This housing tops the rear of a floor scrubber and holds its controls. Datum (mm): x rearward, y from the centreline, z up.
- It rests on the body along (720, 1028), (893, 836) and back at z = 836. The machine's back runs from (932, 1240) to (994, 782).
- Fixings: M6 at x = 720, y ±195, z 1070 and 1098; M6 on the back at y ±205, z 861.
- Touch screen: centre (1087, 0, 1108), tilted 45 degrees; opening 232 × 152; four close M4 at 254 × 130.
- Grips: at y ±150 beside the screen, two M6 150 apart in 6.6 mm holes, pushed by hand. The plug of each needs a 16 mm hole, 46 down the slope from the grip's middle.
- Side cameras: centre (864, ±282, 946), slots 163 × 37, tilted 44 degrees; two M4 screws each, 180 apart.
- 22.5 mm devices: beacon (882, -190) on top at z = 1180; on the back (y, z) stop (195, 1040), key (195, 970), charger (-165, 930), speaker (-175, 1050).
- Side eyes, small wide-angle cameras: 16 mm holes at (778, ±276, 1064).
- Lid's lanyard: M6 at (720, 110, 1084). Drain hose's clip: M5 on the back at y 124, z 880.
- The side cameras and the devices' nuts are fitted from inside. Splashes.
- 500 yearly.

One closed shell has to carry many devices and keep splashes out. I rotomould it in HDPE with 5 mm walls: a hollow shape with an overhanging head comes out in one piece, from tools that 500 a year can pay for.

The main block follows the body's seam and back, 552 mm wide. A neck 192 mm wide carries a screen case of 300 × 216 × 68 mm. All three are one hollow, so cables pass inside.

A hatch of 390 × 196 mm in the sloping underside lets hands reach the cameras and panel nuts. On the machine it opens into the body's bay. Raised pads, 6 mm high, give the side cameras a seat.

Fixings, grips and screen are screwed into inserts in blind bosses. The screen's four holes are close, so their bosses are moulded small and drilled in a jig. The grips need the same: a moulding varies by about 1%, which is 1.5 mm over their 150, and their holes take up only 0.6 mm. So their four bosses are cored 6 mm wide, and drilled to 9 mm in a jig.

Two 8 mm holes at the floor let out water that gets past a seal of the main block. They don't drain the screen case, whose low corner hangs under the neck's mouth: some 11 mm of water would stay in it. So the case has an 8 mm hole of its own, drilled straight up through that corner at x = 1115, y = 0.

The model, in CadQuery:

```python
"""Console."""

import math
import cadquery as cq

SIDES = (-1, 1)
X, Y, Z = cq.Vector(1, 0, 0), cq.Vector(0, 1, 0), cq.Vector(0, 0, 1)
CLEAR = {3: 3.4, 4: 4.5, 5: 5.5, 6: 6.6, 8: 9, 10: 11}  # ISO 273 clearance holes


def facing(origin, way, across=Y):
    """A place whose z axis points the given way."""
    return cq.Location(cq.Plane(origin, across, way))


def slope(degrees):
    """A direction in the side view, from rearward (0) over upward (90) to forward (180)."""
    return cq.Vector(math.cos(math.radians(degrees)), 0, math.sin(math.radians(degrees)))


def pair(span):
    return [cq.Location((side * span / 2, 0, 0)) for side in SIDES]


def grid(span_x, span_y):
    return [cq.Location((u * span_x / 2, v * span_y / 2, 0)) for u in SIDES for v in SIDES]


def each(places, pattern):
    return [place * step for place in places for step in pattern]


def cut_at(body, tool, places):
    for place in places:
        body = body.cut(tool.val().moved(place))
    return body


def side_block(corners, half, inset):
    """A clockwise side view (x, z) carried across the machine, all its faces moved inward by inset."""
    points = [cq.Vector(x, z, 0) for x, z in corners]
    outline = []
    for k, point in enumerate(points):
        before = (point - points[k - 1]).normalized()
        after = (points[(k + 1) % len(points)] - point).normalized()
        both = before + after
        moved = point + both.cross(Z) * (2 * inset / both.dot(both))
        outline.append((moved.x, moved.y))
    return (
        cq.Workplane("XZ", origin=(0, half - inset, 0))
        .polyline(outline)
        .close()
        .extrude(2 * (half - inset))
    )


def sharp_edges(body):
    solid = body.val()

    def is_sharp(edge):
        faces = edge.ancestors(solid, "Face").Faces()
        middle = edge.positionAt(0.5)
        return len(faces) == 2 and faces[0].normalAt(middle).dot(faces[1].normalAt(middle)) < 0.999

    return body.edges().filter(is_sharp)


BODY_CORNER = 40
REAR = [(932, 1240), (994, 782)]  # the back, above its notch
CONSOLE_SEAM = [(720, 1240), (720, 1028), (893, 836), (1100, 836)]
SEAM_CORNER = 60
DRAIN_Y = 124
INSERT = {4: (7, 12, 9), 5: (8, 14, 10), 6: (9, 16, 12)}
JIG_STOCK = 1.5
DRILL_POINT = 118


def back_at(z):
    top, foot = REAR
    return top[0] + (foot[0] - top[0]) * (top[1] - z) / (top[1] - foot[1])


def on_back(z, y):
    top, foot = REAR
    return facing((back_at(z), y, z), (top[1] - foot[1], 0, foot[0] - top[0]))


CONSOLE_WALL, CONSOLE_TOP, CONSOLE_HALF = 5, 1180, 276
NECK_SIDE, NECK_HALF = [(900, 1116), (1020, 1134), (1122, 1032), (968, 848), (900, 900)], 96
SCREEN_AT = facing((1087, 0, 1108), slope(45))
SCREEN_CASE = (300, 216, 68)
SCREEN_CUT = (232, 152)
SCREEN_HOLES = each([SCREEN_AT], grid(254, 130))
GRIPS = [SCREEN_AT * facing((side * SCREEN_CASE[0] / 2, 0, -SCREEN_CASE[2] / 2), X * side) for side in SIDES]
GRIP_SPAN = 150
GRIP_HOLES = each(GRIPS, pair(GRIP_SPAN))  # too close for a moulding's scatter, like the screen's: both are drilled in a jig
GRIP_STEM = cq.Location((-46, 0, 0))  # its socket
SIDE_PAD = ((202, 46), 18, 6, 6)  # the raised surround of each side camera
SIDE_CAMERAS = [facing((864, side * (CONSOLE_HALF + SIDE_PAD[2]), 946), Y * side, slope(-44)) for side in SIDES]
SIDE_SLOT, SIDE_CORNER, SIDE_SPAN = (163, 37), 12, 180
SIDE_EYES = [facing((778, side * CONSOLE_HALF, 1064), Y * side, X) for side in SIDES]
SEAM_FOOT, SEAM_HEAD = [cq.Vector(x, 0, z) for x, z in (CONSOLE_SEAM[2], CONSOLE_SEAM[1])]
CONSOLE_HATCH = facing(SEAM_FOOT + (SEAM_HEAD - SEAM_FOOT).normalized() * 136, slope(226))
HATCH_CUT = (390, 196)
CONSOLE_DRAINS = [on_back(CONSOLE_SEAM[-1][1] + CONSOLE_WALL + 4.5, side * 165) for side in SIDES]  # at its floor, 25 under the hatch's lip
CASE_CORNER = SCREEN_AT * cq.Location((0, CONSOLE_WALL - SCREEN_CASE[1] / 2, CONSOLE_WALL - SCREEN_CASE[2]))
CASE_DRAIN = cq.Location(CASE_CORNER.toTuple()[0])  # upright, through the screen case's low corner, which lies under the neck's mouth
BEACON_AT = cq.Location((882, -190, CONSOLE_TOP))
REAR_STOP_AT, KEY_AT, SOCKET_AT, SPEAKER_AT = on_back(1040, 195), on_back(970, 195), on_back(930, -165), on_back(1050, -175)
STRAPS = [on_back(836, side * 205) * cq.Location((0, 0, 0), (0, 0, 1), 90) for side in SIDES]
STRAP_SPAN = 50
TIE_Z, TIE_SPAN = 1070, 28
TIE_X = 720
TIES_ON_CONSOLE = [facing((TIE_X, side * 195, z), X * -1) for side in SIDES for z in (TIE_Z, TIE_Z + TIE_SPAN)]
LANYARD_EYE = facing((TIE_X, 110, TIE_Z + TIE_SPAN / 2), X * -1, Z * -1)
DRAIN_CLIP_AT = on_back(880, DRAIN_Y)
STEM_HOLE = 16  # the side eyes and the grips' plugs sit in rubber collars


def window(size, radius, depth=8):
    return cq.Workplane().box(size[0], size[1], 2 * depth).edges("|Z").fillet(radius)


def insert_room(size, wall, stock):
    """The domed pin that leaves an insert's hole, and the melt that gathers on it, a little thicker than the wall."""
    cover = 1.07 * wall
    radius, deep = INSERT[size][0] / 2 - stock + cover, INSERT[size][1] + cover
    root = [(radius, -wall - 1), (radius + 2, 1 - wall), (0, 1 - wall)] if wall else [(radius, 2), (0, 2)]
    dome = radius - 0.5
    profile = (
        cq.Workplane("XZ")
        .moveTo(0, -deep)
        .lineTo(0.5, -deep)
        .threePointArc(
            (0.5 + dome * math.sqrt(0.5), dome * (1 - math.sqrt(0.5)) - deep),
            (radius, dome - deep),
        )
    )
    for point in root:
        profile = profile.lineTo(*point)
    return profile.close().revolve(360, (0, 0, 0), (0, 1, 0))


def seat_depths(size):
    """A drilled seat ends 1 under its insert: the depths of its full diameter and of the drill's point."""
    diameter, _, long = INSERT[size]
    return long + 1, long + 1 + diameter / 2 / math.tan(math.radians(DRILL_POINT / 2))


def drilled_seat(size):
    radius, (full, point) = INSERT[size][0] / 2, seat_depths(size)
    return (
        cq.Workplane("XZ")
        .polyline([(0, -point), (radius, -full), (radius, 1), (0, 1)])
        .close()
        .revolve(360, (0, 0, 0), (0, 1, 0))
    )


def pad(size, radius, high, run, inset, root=1):
    """A raised panel on a face: size and radius of its top, its height, and the width of its sloping edge."""
    lean = run / high
    sections = []
    for z in (-inset - root, high - inset):
        inward = (z - high) * lean + inset * math.hypot(1, lean)
        section = cq.Sketch().rect(size[0] - 2 * inward, size[1] - 2 * inward).vertices().fillet(radius - inward)
        sections.append(section.moved(cq.Location((0, 0, z))))
    return cq.Workplane().placeSketch(*sections).loft(ruled=True)


def console_form(inset):
    wide, high, deep = SCREEN_CASE
    neck = side_block(NECK_SIDE, NECK_HALF, inset).edges().fillet(12 - inset)
    case = (
        cq.Workplane()
        .box(wide - 2 * inset, high - 2 * inset, deep - 2 * inset)
        .edges()
        .fillet(13 - inset)
    )
    floor = CONSOLE_SEAM[2][1]
    side = [
        CONSOLE_SEAM[1],
        (TIE_X, CONSOLE_TOP),
        (back_at(CONSOLE_TOP), CONSOLE_TOP),
        (back_at(floor), floor),
        CONSOLE_SEAM[2],
    ]
    form = (
        side_block(side, CONSOLE_HALF, inset)
        .faces(">X").edges("not |Y").fillet(BODY_CORNER - inset)
        .faces(">>Z[1]").edges("|Y").fillet(SEAM_CORNER - inset)
    )
    form = sharp_edges(form).fillet(9 - inset)
    form = form.union(neck).union(case.val().moved(SCREEN_AT * cq.Location((0, 0, -deep / 2))))
    form = sharp_edges(form).fillet(3 + inset)
    surround = pad(*SIDE_PAD, inset, root=5)
    for place in SIDE_CAMERAS:
        form = form.union(surround.val().moved(place * cq.Location((0, 0, -SIDE_PAD[2]))))
    return form


CONSOLE_INSERTS = [
    (TIES_ON_CONSOLE + each(STRAPS, pair(STRAP_SPAN)[1:]) + [LANYARD_EYE], 6, 0),
    (GRIP_HOLES, 6, JIG_STOCK),
    ([DRAIN_CLIP_AT], 5, 0),
    (SCREEN_HOLES, 4, JIG_STOCK),
]
CONSOLE_HOLES = [
    (each(SIDE_CAMERAS, pair(SIDE_SPAN)), CLEAR[4]),
    (SIDE_EYES + each(GRIPS, [GRIP_STEM]), STEM_HOLE),
    (CONSOLE_DRAINS + [CASE_DRAIN], 8),
    ([BEACON_AT, REAR_STOP_AT, KEY_AT, SOCKET_AT, SPEAKER_AT], 22.5),
]


def moulded_round(inset):
    """The form less its pins. The melt covers each of them: the skin stays whole, and all of an insert's knurl lies in plastic."""
    skin = console_form(inset)
    for places, size, stock in CONSOLE_INSERTS:
        skin = cut_at(skin, insert_room(size, inset, stock), places)
    return skin


console = moulded_round(0).cut(moulded_round(CONSOLE_WALL))
console = cut_at(console, drilled_seat(4), SCREEN_HOLES)
console = cut_at(console, drilled_seat(6), GRIP_HOLES)
console = cut_at(console, window(SCREEN_CUT, 6), [SCREEN_AT])
console = cut_at(console, window(HATCH_CUT, 20, 17), [CONSOLE_HATCH])
console = cut_at(console, window(SIDE_SLOT, SIDE_CORNER), SIDE_CAMERAS)
for places, diameter in CONSOLE_HOLES:
    console = cut_at(console, cq.Workplane().cylinder(16, diameter / 2), places)

result = console
```
